A robot's steering lever needs a firm stop at each end of its swing. The lever meets a bought polyurethane ring, 56 mm outside, 30 mm bore and 24 mm high, and your part holds that ring.

All heights are from the top of the deck, a 10 mm steel plate with a 12.2 mm hole at the post's place. The ring's underside is at 66 mm, and the lever presses at 80 mm. A moving spring passes overhead at 94 mm.

The worst load is a 300 N shove on a wheel 786 mm from the steering axis. The lever bears 82 mm from that axis, so the ring gets 2.9 kN sideways. There are two on each robot, 600 a year.

This is a short cantilever, and bending at the deck decides it: 2.9 kN x 80 mm = 232 Nm. A 30 mm round has a section modulus of 2,651 mm³, so the stress is 88 MPa, well inside S235. That is also the ring's bore, so bright bar can be used with its outside untouched, and the ring is bonded straight on.

The post is turned at one end to a 12 mm spigot, 10 mm long. It drops into the deck's hole and sets the position without a jig; the weld round the 30 mm foot carries the load.

Above the deck the post is 90 mm high. It ends level with the top of the ring, 4 mm under the spring. Both ends are chamfered.

The part in CadQuery (millimetres):

```python
"""Stop post. z = 0 is the spigot's lower end, level with the deck's underside; the deck's top is at z = 10."""

import cadquery as cq

DECK_Z = 265
DECK_T = 10
DECK_TOP = DECK_Z + DECK_T
HOUSING_H = 70
KING_SPACER = 4
LEVER_Z = DECK_TOP + HOUSING_H + KING_SPACER
STOP_D = 30
BUFFER_H = 24
BUFFER_Z = LEVER_Z - 8


def make_stop_post(edge=0.8):
    return (
        cq.Workplane("XY")
        .circle(12 / 2)
        .extrude(DECK_T)
        .faces(">Z")
        .workplane()
        .circle(STOP_D / 2)
        .extrude(BUFFER_Z + BUFFER_H - DECK_TOP)
        .faces("<Z or >Z")
        .edges()
        .chamfer(edge)
    )


result = make_stop_post()
```
